- Open container on an underwater vehicle's bow shelf. A manipulator drops rocks and tools into it from above.
- Should hold about 30 litres, keep lumps of 45 mm and more, and let water and mud out.
- Datum: the middle of its place on the shelf. The flat shelf plate has four M8 threads at ±130 mm fore and aft and ±240 across, and is pierced by 104 mm square windows.
- Room: 180 mm forward, 230 aft, and 295 to starboard, where corers stand. It is open above.
- Up to 90 kg of rock, at three times its weight when the vehicle is snatched at recovery.
- Sea water; hosed out on deck.
- One a year.

For a single basket, a folded sheet needs no tooling and no welds. 5052 bears sea water and bends without cracking; the inside radius is 6.35 mm on 4.76 mm sheet.

The tray is 340 × 560 × 190 mm outside, some 34 litres. The four walls stop about 12 mm short of each corner, so the folds don't collide, and the open corners drain the floor.

The laser cuts 30 mm square holes at a 40 mm pitch into the walls. A 45 mm lump can't pass even across a hole's diagonal, which is 42 mm. The holes keep clear of the folds and leave a 15 mm band under the rim. The floor has only its four 9 mm screw holes, since it carries the rock's weight across the shelf's windows.

After cutting, the mesh is brushed and the rim chamfered.

The part in CadQuery (millimetres):

```python
"""Basket. A tray folded from one sheet, with open corners."""

import cadquery as cq

SHEET = 4.76
CLEARANCE = {3: 3.4, 4: 4.5, 5: 5.5, 6: 6.6, 8: 9, 10: 11, 12: 13.5, 16: 17.5}
BASKET = (340, 560, 190)
BASKET_T = SHEET
BASKET_BEND = 6.35
SIDES = (-1, 1)


def corners(width, height):
    return [(a * width / 2, b * height / 2) for a in SIDES for b in SIDES]


def bent_strip(across, height, thickness, radius, plane):
    """The section of a bent sheet, an open-topped U; radius is the inside one."""
    x = across / 2
    bend = radius + thickness
    return (
        cq.Workplane(plane)
        .moveTo(-x, height)
        .lineTo(-x, bend)
        .tangentArcPoint((-x + bend, 0), relative=False)
        .lineTo(x - bend, 0)
        .tangentArcPoint((x, bend), relative=False)
        .lineTo(x, height)
        .lineTo(x - thickness, height)
        .lineTo(x - thickness, bend)
        .tangentArcPoint((x - bend, thickness), relative=False)
        .lineTo(-x + bend, thickness)
        .tangentArcPoint((-x + thickness, bend), relative=False)
        .lineTo(-x + thickness, height)
        .close()
    )


MESH, MESH_PITCH = 30, 40
BASKET_SCREWS = corners(260, 480)


def basket_mesh(length):
    """Centres (along, up) of the square holes in one wall of the basket."""
    count = int((length - 30) // MESH_PITCH)
    return [(MESH_PITCH * (k - (count - 1) / 2), z) for k in range(count) for z in range(40, BASKET[2] - 20, MESH_PITCH)]


inset = BASKET_T + BASKET_BEND + 1
basket = bent_strip(BASKET[0], BASKET[2], BASKET_T, BASKET_BEND, "XZ").extrude(BASKET[1] / 2 - inset, both=True)
basket = basket.union(
    bent_strip(BASKET[1], BASKET[2], BASKET_T, BASKET_BEND, "YZ").extrude(BASKET[0] / 2 - inset, both=True)
)

for length, plane in ((BASKET[0], "XZ"), (BASKET[1], "YZ")):
    basket = basket.cut(
        cq.Workplane(plane).pushPoints(basket_mesh(length)).rect(MESH, MESH).extrude(max(BASKET), both=True)
    )

basket = basket.cut(cq.Workplane("XY").pushPoints(BASKET_SCREWS).circle(CLEARANCE[8] / 2).extrude(BASKET_T))

result = basket
```
